Needed 5,000 times a year, this gear carries a robot motor's torque into the gearbox: 4.3 N m rated and 13 N m peak, both ways, at up to 5,000 rpm in gear oil. The gearbox wheel calls for 12 straight teeth of module 1.5, 20° pressure angle and profile shift +0.5, lying 31 to 49 mm ahead of the motor's mounting face. The motor shaft, 24.8 mm thick, ends 26 mm ahead of that face and has a central socket there, 13 mm with limits +0.018/−0.007 and 24 deep; a worn gear must come out without dismantling the motor.

At peak the flank force is 13 / 0.009 / cos 20° = 1,540 N, on only twelve teeth. That asks for a hard surface on a tough core, so I take 16MnCr5, hobbed and case-hardened.

The tips are trimmed to 22.2 mm, because shifted teeth run to a point and a thin hard tip chips. Behind the 18 mm of teeth the neck is 15.5 mm, just under the 15.75 mm root, so the hob runs out freely.

The shank is 13.035 mm and 22 long, a press fit in the socket. Its ground seat holds about 23 N m at the loosest fit, and a 5 mm knurled land next to the shoulder bites in as well. Round-bottomed grooves lie on both sides of the knurl. The one at the shoulder is the weakest section: 1,540 N × 15 mm / 187 mm³ = 123 MPa. An M8 thread in the free end, 12 mm deep in a hole drilled 16 mm deep, takes a puller. At the tightest fit, 0.048 mm, the shank needs 4 × 23 N m / 6.5 mm = 14 kN, plus the knurl's hold. Even a class 12.9 M5 screw would bear only 14.2 mm² × 970 MPa = 13.8 kN; an M8 one bears 36.6 mm² × 970 MPa = 35.5 kN, and its thread still leaves 3.9 mm of steel under the tooth roots, more than a tooth's height of 3.2 mm. The puller must stand on the shaft's end, by a split plate in the 5 mm gap behind the teeth, so that the motor's bearings are spared the pull.

The part in OpenSCAD (millimetres):

```openscad
// Pinion. z = 0 is its free end. The shank has a ground seat and, next to the shoulder, a hard knurl that bites into the shaft.

$fn = 96;
eps = 0.01;

LEAD_IN = 0.5;
PITCH = 1.25;  // M8
DRILL_POINT = 140;

// the teeth are hobbed and hardened, but not ground
MODULE = 1.5;
TEETH = 12;
SHIFT = 0.5;
PRESSURE_ANGLE = 20;
BACKLASH = 0.08;
TOPPING = 0.1;  // in modules; leaves the tips 0.6 wide, so that they do not chip when hard
TIP_D = MODULE * (TEETH + 2 + 2 * SHIFT - 2 * TOPPING);
ROOT_D = MODULE * (TEETH - 2.5 + 2 * SHIFT);

PINION_AT = -49;
PINION_W = 18;
PINION_NECK_D = 15.5;
TOOTH_CHAMFER = 0.8;
NOSE_AT = -26;
SHANK_D = 13;
SHANK_L = 22;
SHANK_GRIP = 0.035;
KNURL_L = 5;
PULLER_THREAD = 12;
PULLER_DRILL = 16;
RELIEF_W = 2;
RELIEF_DEPTH = 0.3;

SHOULDER_Z = NOSE_AT - PINION_AT;
SHANK_R = (SHANK_D + SHANK_GRIP) / 2;
PINION_L = SHOULDER_Z + SHANK_L;

function rise(run, angle) = run * tan(angle);

function polar(radius, angle) = radius * [cos(angle), sin(angle)];

// Points of an arc about a centre, from one angle to another.
function arc(centre, radius, from, to, steps = 16) =
    [for (k = [0 : steps]) centre + polar(radius, from + (to - from) * k / steps)];

// The round-bottomed relief groove in the shank that starts at height z.
function groove(z) =
    let (r = RELIEF_W / 2,
         x = SHANK_D / 2 - RELIEF_DEPTH + r,
         a = acos((x - SHANK_R) / r))
    arc([x, z + r], r, 180 + a, 180 - a);

// The polar angle of an involute, in degrees, after a roll in radians.
function involute(roll) = roll * 180 / PI - atan(roll);

// A tapped or reamed hole up from z = 0, with its chamfer, and the drilled pilot and its point above.
module blind_hole(diameter, depth, pilot, pilot_depth, mouth = 0.3) {
    r = diameter / 2;
    p = pilot / 2;
    rotate_extrude()
        polygon([
            [0, -eps], [r + mouth, -eps], [r + mouth, 0], [r, mouth],
            [r, depth], [p, depth], [p, pilot_depth],
            [0, pilot_depth + rise(p, 90 - DRILL_POINT / 2)]
        ]);
}

// The gap between two involute teeth, about the X axis.
module tooth_gap(steps = 24) {
    pitch_r = MODULE * TEETH / 2;
    base_r = pitch_r * cos(PRESSURE_ANGLE);
    tip_r = TIP_D / 2 + 0.2;
    half = (PI * MODULE / 2 - 2 * SHIFT * MODULE * tan(PRESSURE_ANGLE) + BACKLASH) / (2 * pitch_r) * 180 / PI
        - involute(tan(PRESSURE_ANGLE));
    last_roll = sqrt(pow(tip_r / base_r, 2) - 1);
    flank = [for (k = [0 : steps])
        let (t = last_roll * k / steps)
        polar(base_r * sqrt(1 + t * t), half + involute(t))];

    // the root is one arc between the feet of the flanks
    foot = flank[0];
    sagitta = foot[0] - ROOT_D / 2;
    root_r = (foot[1] * foot[1] + sagitta * sagitta) / (2 * sagitta);
    a = asin(foot[1] / root_r);
    root = arc([ROOT_D / 2 + root_r, 0], root_r, 180 + a, 180 - a);

    polygon([
        each flank,
        [TIP_D, 0],
        for (k = [steps : -1 : 1]) [flank[k][0], -flank[k][1]],
        for (k = [0 : len(root) - 2]) root[k]
    ]);
}

module blank() {
    rotate_extrude()
        polygon([
            [0, 0],
            [TIP_D / 2 - TOOTH_CHAMFER, 0],
            [TIP_D / 2, TOOTH_CHAMFER],
            [TIP_D / 2, PINION_W - LEAD_IN],
            [TIP_D / 2 - LEAD_IN, PINION_W],
            [PINION_NECK_D / 2, PINION_W],
            [PINION_NECK_D / 2, SHOULDER_Z],
            [SHANK_R, SHOULDER_Z],
            each groove(SHOULDER_Z),
            each groove(SHOULDER_Z + RELIEF_W + KNURL_L),
            [SHANK_R, PINION_L - 1],
            [SHANK_R - 0.4, PINION_L],
            [0, PINION_L]
        ]);
}

module pinion() {
    difference() {
        blank();
        translate([0, 0, -eps])
            linear_extrude(PINION_W + 2 * eps)
                for (i = [0 : TEETH - 1])
                    rotate((i + 0.5) * 360 / TEETH)
                        tooth_gap();
        blind_hole(8, PULLER_THREAD, 8 - PITCH, PULLER_DRILL);  // for a puller that stands on the shaft's end
    }
}

pinion();
```
